This member closes the back of a dining chair's seat frame, 44 mm high, which is bolted through it to the chair's back. Measure from the centre plane, the back's flat rail face and the frame's mid-height. From ±143 mm outward, the two rear posts' front faces come forward at 15°. The frame's side members are rebated to take its ends, out to ±160 mm, with 6.5 mm corner radii. 4 mm screws from corner blocks enter its front face at ±118 mm and heights ±10 mm, 30° off square and 19 mm deep.

M6 bolts pass through to the rail at ±65 mm, and to each post at heights +11 and −13 mm. The latter meet the post at ±154 mm, slanting 30° inward toward the front. Each pulls 2,500 N; friction carries up to 1,000 N of sitter. An 8 mm dowel at the centre locates the frame. 20,000 a year.

Everything depends on this piece touching rail and posts together, so its rear face is flat in the middle and bevelled 15° at the ends to match the posts. The bevel starts at ±143 mm, where the posts do.

It is moulded beech, 20 mm thick and 44 mm high to suit the frame. The ends reach ±160 mm, and their front corners are rounded to 6.5 mm, because a router leaves that radius in the rebates.

All six bolt holes are 8 mm for 6 mm bolts. The play lets the bolts find their threads and the chair settle on the floor before the last turn. The post bolts' holes are drilled at their 30° slant. The clamped joint has plenty in hand: the six bolts press with 13.7 kN, and friction of 0.3 holds about 4 kN. The centre hole is a plain 8 mm, so the dowel can be glued in here.

The part in FreeCAD (millimetres):

```python
"""Rear apron. The origin is at mid-thickness, 10 mm in front of the rail's face; y runs to the rear."""

import math
import FreeCAD as App
import Part
from FreeCAD import Vector

APRON_H, APRON_T, APRON_R = 44, 20, 2
REBATE_X, REBATE_R = 160, 6.5  # the rear apron's ends lie in rebates of the side aprons
POST_X = 157.5
POST_T = 30
TOE = 15  # each post is turned to face the sitter
BLOCK_GRIP = 16  # the wood under each screw's head
REAR_BOLT_ANGLE, REAR_BOLT_IN = 30, 4
SCREW_ROWS, POST_ROWS = (-10, 10), (-13, 11)  # heights from the apron's middle
RAIL_BOLT_X = 65
BOLT_D = 6
BOLT_HOLE = 8
LONG_BOLT = 70
WASHER_T = 1.6
LOCK_T = 1.6
INSERT_DRIVE = 4
INSERT_SINK = 2
ENGAGED = 2 * BOLT_D  # the least thread that a bolt takes in an insert
SCREW_PILOT = 2.8
BLOCK_SCREW = 35
DOWEL_D = 8

toe = math.radians(TOE)
POST_Y = APRON_T / 2 - POST_T / 2 * math.sin(toe)
GRIP = LONG_BOLT - LOCK_T - WASHER_T - INSERT_SINK - INSERT_DRIVE - ENGAGED


def point_of(d):
    """The length of a twist drill's point."""
    return d / 2 / math.tan(math.radians(118 / 2))


def rear_apron_outline():
    """Seen from above: a bevel against each post. The front corners are rounded later, once this is extruded."""
    bevel_x = POST_X - (APRON_T / 2 - POST_Y) / math.tan(toe)
    bevel_y = POST_Y - (REBATE_X - POST_X) * math.tan(toe)
    points = [
        (-REBATE_X, -APRON_T / 2),
        (REBATE_X, -APRON_T / 2),
        (REBATE_X, bevel_y),
        (bevel_x, APRON_T / 2),
        (-bevel_x, APRON_T / 2),
        (-REBATE_X, bevel_y),
    ]
    return Part.Face(Part.makePolygon([Vector(x, y, -APRON_H) for x, y in points + points[:1]]))


apron = Part.makeBox(2 * REBATE_X, APRON_T, APRON_H, Vector(-REBATE_X, -APRON_T / 2, -APRON_H / 2))
long_edges = [e for e in apron.Edges if abs(e.tangentAt(e.FirstParameter).x) > 0.99]
apron = apron.makeFillet(APRON_R, long_edges)

outline = rear_apron_outline().extrude(Vector(0, 0, 2 * APRON_H))
front_corners = [
    e for e in outline.Edges
    if abs(e.CenterOfMass.x) > REBATE_X - 1 and e.CenterOfMass.y < -APRON_T / 2 + 1
]
outline = outline.makeFillet(REBATE_R, front_corners)
apron = apron.common(outline)

# The guide dowel and the rail's bolts
dowel_hole = Part.makeCylinder(DOWEL_D / 2, 2 * APRON_T, Vector(0, -APRON_T, 0), Vector(0, 1, 0))
apron = apron.cut(dowel_hole)
for x in (-RAIL_BOLT_X, RAIL_BOLT_X):
    rail_hole = Part.makeCylinder(BOLT_HOLE / 2, 2 * APRON_T, Vector(x, -APRON_T, 0), Vector(0, 1, 0))
    apron = apron.cut(rail_hole)

# The bolts into the posts
s, c = math.sin(math.radians(REAR_BOLT_ANGLE)), math.cos(math.radians(REAR_BOLT_ANGLE))
bolt_dir = Vector(s, c, 0)
mouth_x = POST_X - REAR_BOLT_IN * math.cos(toe)
mouth_y = POST_Y + REAR_BOLT_IN * math.sin(toe)
reach = APRON_T + BOLT_HOLE
for z in POST_ROWS:
    post_hole = Part.makeCylinder(
        BOLT_HOLE / 2, 2 * reach, Vector(mouth_x, mouth_y, z) - bolt_dir * reach, bolt_dir
    )
    apron = apron.cut(post_hole).cut(post_hole.mirror(Vector(0, 0, 0), Vector(1, 0, 0)))

# Where a block's screws enter the apron
block_x = mouth_x - (GRIP - BLOCK_GRIP) * s
block_y = mouth_y - (GRIP - BLOCK_GRIP) * c
entry_x = block_x + (block_y + APRON_T / 2) * c / s
pilot_depth = BLOCK_SCREW - BLOCK_GRIP - 1
for z in SCREW_ROWS:
    entry = Vector(entry_x, -APRON_T / 2, z)
    shank = Part.makeCylinder(SCREW_PILOT / 2, 2 * pilot_depth, entry - bolt_dir * pilot_depth, bolt_dir)
    tip = Part.makeCone(SCREW_PILOT / 2, 0, point_of(SCREW_PILOT), entry + bolt_dir * pilot_depth, bolt_dir)
    pilot = shank.fuse(tip)
    apron = apron.cut(pilot).cut(pilot.mirror(Vector(0, 0, 0), Vector(1, 0, 0)))

result = apron
Part.show(result)
```
